One side of a robot's wrist is open for assembly, and this part closes it and holds the outer ring of a tilt bearing. Distances run outward from the wrist's open face, a rim of 172 mm outside diameter round a 152 mm bore. The bearing is a 35 × 62 × 18 taper roller that lies from 14 to 32 mm out, with a shim of about 0.5 mm behind it. Inside turns a 140 mm gear wheel that stays 6 mm below the face, and a hub whose screw heads reach 8 mm out at a radius of 42 mm. Tooth force loads the bearing sideways with 3.2 kN at rated torque and 8.5 kN at peak. The wrist is full of oil and warms by up to 40 K. It sits at the end of a long arm, and 1,500 are needed a year.

A round, closed cap at the end of an arm suits cast aluminium, here A356 in sand. Face, spigot and bearing seat are turned in one chucking, so the bearing stands true to the joint.

The seat is bored to 61.97 mm. Over 40 K the aluminium gains 0.024 mm on the steel ring, so a full-size ring keeps 0.006 mm of grip. One at the low end of its tolerance, 0.016 mm smaller, sits 0.01 mm loose when warm; that is bearable, since the load hardly turns round this ring. The seat runs to 32.5 mm, which leaves room for the shim that sets the preload. Inside, the wall slopes back from the gear wheel's rim and clears the screw heads by about 4 mm.

The wrist's rim is only 10 mm wide, which suits M4: ten of them, sunk 10 mm into the sloping outside. They clamp with about 66 kN, and friction at 0.15 then holds 10 kN against the 8.5 kN peak. That margin is thin; the spigot, 0.06 mm clear all round, is the backstop. A bare head would press the aluminium with about 290 MPa, over its strength of some 230 MPa, so it would bed in and the clamp force would fall. A hardened washer of 4.3 × 7.8 × 1 mm therefore goes under each head; it fits the 8 mm pocket and brings the pressure down to about 210 MPa. The screws, 16 mm long, still have 9 mm of thread in the wrist. An O-ring in the spigot keeps the oil in.

CAD program (build123d, mm):

```python
"""Wrist cover. The wrist's open face lies at y = -80, and outward is -Y."""

import math
from dataclasses import dataclass
from build123d import *

PITCH = {3: 0.5, 4: 0.7, 5: 0.8, 6: 1, 8: 1.25, 10: 1.5, 12: 1.75, 14: 2, 16: 2}
CLEARANCE = {3: 3.4, 4: 4.5, 5: 5.5, 6: 6.6, 8: 9, 10: 11, 12: 13.5, 16: 17.5}
COUNTERBORE = {3: 6.5, 4: 8, 5: 9.5, 6: 11, 8: 14.5, 10: 18, 12: 20, 16: 26}
LEAD_IN = 0.5
PLAY = 0.02
LONG_LEAD_IN = 1.5  # of a seat that lies deep in a casting, where the fitter works by feel
SEAL_LEAD = math.tan(math.radians(20))  # an O-ring enters its bore by a cone of this slope, as long as its cord is thick
SHIM = 0.5  # nominal; chosen at assembly, to set a preload or a mesh
GRIP = 0.0005  # a bearing's seat in aluminium is smaller by this share, so that it still grips a full-size ring when warm


@dataclass(frozen=True)
class Holes:
    """Holes whose mouths lie at a level and face a side. kind: drill, through, flat, ream, bore (a seat), deep bore, face, tap or tap through."""
    side: str
    level: float
    spots: list
    d: float
    depth: float
    kind: str = "through"
    fine: float = 0
    cord: float = 0  # of the O-ring that enters a seat

    @property
    def pitch(self):
        return self.fine or PITCH[self.d]

    @property
    def lead_in(self):
        """How wide and how long a seat's chamfer is."""
        return (self.cord * SEAL_LEAD, self.cord) if self.cord else (LEAD_IN, LEAD_IN if self.kind == "bore" else LONG_LEAD_IN)


@dataclass(frozen=True)
class Screws:
    """Cap screws whose heads face a side and bear at the seat's level; they pass the grip, then take their thread."""
    size: int
    length: int
    side: str
    seat: float
    spots: list
    grip: float
    sunk: float = 0

    def under(self, depth):
        return self.seat - depth * (1 if self.side[0] == "+" else -1)

    def clear(self, start=0, end=None):
        holes = [Holes(self.side, self.under(start), self.spots, CLEARANCE[self.size], (end or self.grip) - start)]
        return [Holes(self.side, self.under(-self.sunk), self.spots, COUNTERBORE[self.size], self.sunk, "flat")] * bool(self.sunk and not start) + holes

    def tapped(self, through=0):
        return [Holes(self.side, self.under(self.grip), self.spots, self.size, through or self.length - self.grip + 2 * PITCH[self.size], "tap through" if through else "tap")]


def ring(radius, angles, centre=(0, 0), start=0):
    """Spots on a circle: so many at even steps, or at the angles listed."""
    angles = [start + 360 * k / angles for k in range(angles)] if isinstance(angles, int) else angles
    return [(centre[0] + radius * math.cos(math.radians(a)), centre[1] + radius * math.sin(math.radians(a))) for a in angles]


def oblong(u0, u1, v0, v1, radius=0):
    return [(u0, v0, radius), (u1, v0, radius), (u1, v1, radius), (u0, v1, radius)]


def bends(corners):
    """For each corner: its place, its radius and the unit directions to its two neighbours."""
    flat = [Vector(*c[:2]) for c in corners]
    return [(p, c[2] if len(c) > 2 else 0, (flat[k - 1] - p).normalized(), (flat[(k + 1) % len(flat)] - p).normalized())
            for k, (p, c) in enumerate(zip(flat, corners))]


def gripping(d):
    return round(d * (1 - GRIP), 2)


CHEEK_R = 86
FORK_OPEN = -80
CHEEK_OUT = 124
CHEEK = [(CHEEK_R, 92, 8), (52, 119, 10), (38, 121), (36, CHEEK_OUT)]


@dataclass(frozen=True)
class Motor:
    half: float  # of the square frame
    length: float
    pilot: float
    shaft: float
    reach: float  # of the shaft
    key: float
    screws: Screws
    flange: float
    side: str  # that its sockets face
    plugs: tuple  # thread and place across, of the power plug and the resolver plug
    sunk: float = 0  # how far its smooth part reaches
    shoulder: float = 0  # how far its journals stand over the shaft's end, in radius

    @property
    def joint(self):
        """Where the end cover meets the case."""
        return self.length - 0.75 * self.half

    @property
    def sockets(self):
        """Keyed sockets in the end cover, or in its terminal box."""
        level, z = (self.half, self.length - 28) if self.side == "+X" else (self.half + 16, self.length - 18)
        return [Holes(self.side, level, [(across, z)], thread, PLUG_NOSE + 1, "tap through", 1) for thread, across in self.plugs]


MOTOR_SCREWS = Screws(10, 30, "+Z", 16, ring(82.5, 4, start=45), 16)  # IEC flange F165, with its spigot of 130
MAIN_MOTOR = Motor(70, 222, 130, 24, 58, 8, MOTOR_SCREWS, 16, "+X", ((23, -22), (23, 22)), shoulder=3)
PLUG_NOSE = 7
TILT_BEARING = (35, 62, 18)
O_RINGS = {"Motor": (MAIN_MOTOR.pilot, 2), "Gearbox 1": (300, 3), "Gearbox 2": (252, 3), "Gearbox 3": (190, 3), "Wrist": (164, 2), "Cover": (152, 2),
           "Shaft": (30, 2)}  # bore that it seals, cord
SIDE_SCREWS = Screws(4, 16, "-Y", FORK_OPEN - 6, ring(81, 10, start=18), 6, 14)  # each head on a hardened washer, 4.3 x 7.8 x 1
COVER_R, TILT_SEAT = O_RINGS["Cover"][0] / 2, gripping(TILT_BEARING[1])
WRIST_COVER = [(71, 74), (COVER_R - 3 * PLAY, 74), (COVER_R - 3 * PLAY, -FORK_OPEN), (CHEEK_R, -FORK_OPEN), *CHEEK, (0, CHEEK_OUT),
               (0, 115), (27, 115), (27, 112 + SHIM), (TILT_SEAT / 2, 112 + SHIM), (TILT_SEAT / 2, 93), (48, 92, 4), (71, 80, 4)]
COVER_SEAL_Y = -76.75
COVER_GROOVE = oblong(COVER_R - 1.6, COVER_R + 1, COVER_SEAL_Y - 1.25, COVER_SEAL_Y + 1.25)
UNIT = {"X": Vector(1, 0, 0), "Y": Vector(0, 1, 0), "Z": Vector(0, 0, 1)}
CUT = Mode.SUBTRACT


def spot(axis, level, u, v):
    """The point at that level along the axis; u and v are the other two coordinates in their usual order."""
    return Vector({"X": (level, u, v), "Y": (u, level, v), "Z": (u, v, level)}[axis])


def way(name):
    return UNIT[name[1]] * (1 if name[0] == "+" else -1)


def about(axis, centre=(0, 0)):
    return Axis(spot(axis, 0, *centre), UNIT[axis])


def broken(corners, size=LEAD_IN):
    """An anticlockwise profile with a lead-in chamfer on each square outside corner."""
    out = []
    for corner, (p, radius, back, on) in zip(corners, bends(corners)):
        square = not radius and p.X > 0 and on.cross(back).Z > 0.99
        out += [((p + d * size).X, (p + d * size).Y) for d in (back, on)] if square else [corner]
    return out


def rounds(corners):
    """Each corner as its one point, or as the start, middle and end of its arc."""
    runs = []
    for p, radius, back, on in bends(corners):
        half = math.radians(back.get_angle(on)) / 2
        leg = radius / math.tan(half)
        runs.append([p + back * leg, p + (back + on).normalized() * (radius / math.sin(half) - radius), p + on * leg] if leg > 1e-4 else [p])
    return runs


def sketch(corners, place):
    runs, edges = [[place(p.X, p.Y) for p in run] for run in rounds(corners)], []
    for run, following in zip(runs, runs[1:] + runs[:1]):
        if len(run) == 3:
            edges.append(Edge.make_three_point_arc(*run))
        if (following[0] - run[-1]).length > 1e-5:
            edges.append(Edge.make_line(run[-1], following[0]))
    return Face(Wire(edges))


def profile(corners, axis="Z", centre=(0, 0)):
    """A sketch through the axis, to be revolved."""
    return sketch(corners, lambda r, h: spot(axis, h, centre[0] + r, centre[1]))


def turn(corners, axis="Z", centre=(0, 0), mode=Mode.ADD):
    """Revolves a profile."""
    return revolve(profile(corners, axis, centre), about(axis, centre), mode=mode)


def drill(*groups):
    """Cuts groups of holes; threads are plain, at their major diameter."""
    tools = []
    for h in groups:
        r = h.d / 2
        if h.kind == "tap":
            core, floor = r - h.pitch / 2, -h.depth - 2 * h.pitch
            shape = [(0, floor - 0.36 * core), (core, floor), (core, -h.depth), (r, -h.depth), (r, 0), (0, 0)]
        elif h.kind.endswith("bore"):
            wide, long = h.lead_in
            shape = [(0, -h.depth), (r, -h.depth), (r, -long), (r + wide, 0), (0, 0)]
        else:
            shape = [(0, -h.depth - 0.36 * r * (h.kind in ("drill", "ream"))), (r, -h.depth), (r, 0), (0, 0)]
        tool = Solid.revolve(profile(shape), 360, Axis.Z)
        tools += [Plane(spot(h.side[1], h.level, *s), z_dir=way(h.side)) * tool for s in h.spots]
    if tools:
        add(tools, mode=CUT)


with BuildPart() as cover:
    turn([(c[0], -c[1], *c[2:]) for c in broken(WRIST_COVER)], "Y")
    turn(COVER_GROOVE, "Y", mode=CUT)
    drill(*SIDE_SCREWS.clear())

result = cover.part
```
